A cover is needed over the top edge of a linear module on a gantry bridge, to keep spatter and dust off.

Datum: the top front edge of the supporting beam, at the left end wall. The right end wall is at 1,391 mm.

- The module lies in front of the beam. Up to 70 mm in front it rises 9 mm above the beam; from there to 90 mm it stays 7 mm below the beam's top.
- Its carriage sweeps from 222 to 1,194 mm. It fills the space 72 to 92 mm in front and rises to 11 mm. A taller plate is fixed to its front, at 92 mm.
- Four screws far below, 6 mm in front at 11, 139, 1,255 and 1,383 mm, must be reached with a long key from above.
- The cover may rest on the beam up to 51 mm behind the edge. The beam's top has four M5 threads for it, 25 mm behind the edge at 97, 497, 897 and 1,297 mm.
- Two push-in cable mounts need 6.5 mm holes, 71 mm in front at 264 and 1,105 mm.
- 60 a year.

A long light cover that rests on one side only is a job for folded sheet: 2 mm DC01, 1,389 mm long, with three bends. That leaves 1 mm at each end wall.

The rear foot lies on the beam and takes four M5 screws. A short wall lifts the top to 28 mm above the beam, well clear of the carriage. The front lip turns down and stiffens the free edge. It stands 87 mm in front, so it passes 5 mm behind the plate on the carriage.

At its full 32 mm depth the lip would hit the carriage. It is therefore cut back to 12 mm over 992 mm of its length. That leaves 10 mm beyond the sweep at each end and 5 mm above the carriage. The deep ends still cover the module where nothing moves.

Four 7 mm holes in the top let the long key through, so the bridge can be adjusted with the hood in place. All cut-outs are made in the flat.

The model, in CadQuery:

```python
"""Bridge hood.

x runs to the right from the middle of the machine's table, y from the table's front edge to the rear, z up from the floor.
The brief's datum lies at (-697, 833, 1337).
"""

import cadquery as cq

SIDES = (-1, 1)
CLEAR = {3: 3.4, 4: 4.5, 5: 5.5, 6: 6.6, 8: 9, 10: 11}
SHEET = 2
BEND_R = 2
PLATE = 12
TABLE_W = 1400
TABLE_Z = 650
COLUMN_H = 455
COLUMN_X = 622
COVER_TOP = 78
EAR_TOP = 80
EAR_HOLES = (128, 116)

Y_POSE = 280
X_LENGTH = 1387
X_LOW = 285  # the carriage's middle on the first buffers
X_TRAVEL = 842  # from buffer to buffer
X_MIDDLE = X_LOW + X_TRAVEL / 2
Y_START, Y_LEVEL = 1142, TABLE_Z + COLUMN_H  # the Y modules run from the rear, and their motors lie in the front ends
SADDLE_Y = Y_START - Y_POSE
SADDLE_Z = Y_LEVEL + EAR_TOP
SADDLE_FRONT_V = 35  # the front screws; the beam lies between their heads and those of the rear ones
END_PLATE_T = 3
X_END_GAP = 2
BEAM_H = 140
BEAM_Y, BEAM_Z, BEAM_X = SADDLE_Y - SADDLE_FRONT_V - PLATE / 2, SADDLE_Z + PLATE, -TABLE_W / 2 + END_PLATE_T
X_START = BEAM_X + X_END_GAP
BEAM_TOP, BEAM_END = BEAM_Z + BEAM_H, X_START + X_LENGTH + X_END_GAP
BRIDGE_FRONT = BEAM_Y - COVER_TOP
HOOD_Z, HOOD_REAR, HOOD_SLOT, HOOD_LIPS, HOOD_SCREW_Y, HOOD_SCREWS_X = 1365, 843, 992, (12, 32), 858, (-600, -200, 200, 600)
HOOD_FRONT = BRIDGE_FRONT + 3  # the lip stands 5 clear of the carriage and its plate
HOOD_FOOT, KEY_HOLE = 26, 7  # a long key reaches the saddles' screws from above
TIE_MOUNTS, TIE_MOUNT_HOLE = [(x, HOOD_FRONT + 16) for x in (-433, 408)], 6.5

SADDLE_SCREWS = [(s * EAR_HOLES[0] / 2, v) for s in SIDES for v in (-EAR_HOLES[1] / 2, SADDLE_FRONT_V)]  # behind the beam, and in the gap in front of it
SADDLE_KEYS = [(s * COLUMN_X - u, SADDLE_Y - v) for s in SIDES for u, v in SADDLE_SCREWS]

foot = BEAM_TOP + SHEET
lip_z = HOOD_Z - HOOD_LIPS[1]
inner_bends = [(HOOD_REAR, foot), (HOOD_REAR - SHEET, HOOD_Z - SHEET), (HOOD_FRONT + SHEET, HOOD_Z - SHEET)]
outer_bends = [(HOOD_REAR - SHEET, foot - SHEET), (HOOD_REAR, HOOD_Z), (HOOD_FRONT, HOOD_Z)]


def along(corners):
    """Picks the edges that run along x through the given (y, z) corners."""
    return lambda e: (round(e.Center().y, 3), round(e.Center().z, 3)) in corners


part = (
    cq.Workplane("YZ", origin=(BEAM_X + 1, 0, 0))
    .polyline([
        (HOOD_REAR + HOOD_FOOT, foot),
        (HOOD_REAR, foot),
        (HOOD_REAR, HOOD_Z),
        (HOOD_FRONT, HOOD_Z),
        (HOOD_FRONT, lip_z),
        (HOOD_FRONT + SHEET, lip_z),
        (HOOD_FRONT + SHEET, HOOD_Z - SHEET),
        (HOOD_REAR - SHEET, HOOD_Z - SHEET),
        (HOOD_REAR - SHEET, foot - SHEET),
        (HOOD_REAR + HOOD_FOOT, foot - SHEET),
    ])
    .close()
    .extrude(BEAM_END - BEAM_X - 2)
    .edges("|X").filter(along(inner_bends)).fillet(BEND_R)
    .edges("|X").filter(along(outer_bends)).fillet(BEND_R + SHEET)
)

slot = (
    cq.Workplane("XY", origin=(X_START + X_MIDDLE, HOOD_FRONT, lip_z))
    .box(HOOD_SLOT, SHEET, HOOD_LIPS[1] - HOOD_LIPS[0], centered=(True, False, False))
)

result = (
    part.cut(slot)
    .copyWorkplane(cq.Workplane("XY", origin=(0, 0, HOOD_Z)))
    .pushPoints([(x, HOOD_SCREW_Y) for x in HOOD_SCREWS_X]).hole(CLEAR[5])
    .pushPoints([(x, y) for x, y in SADDLE_KEYS if y < HOOD_REAR]).hole(KEY_HOLE)
    .pushPoints(TIE_MOUNTS).hole(TIE_MOUNT_HOLE)
)
```
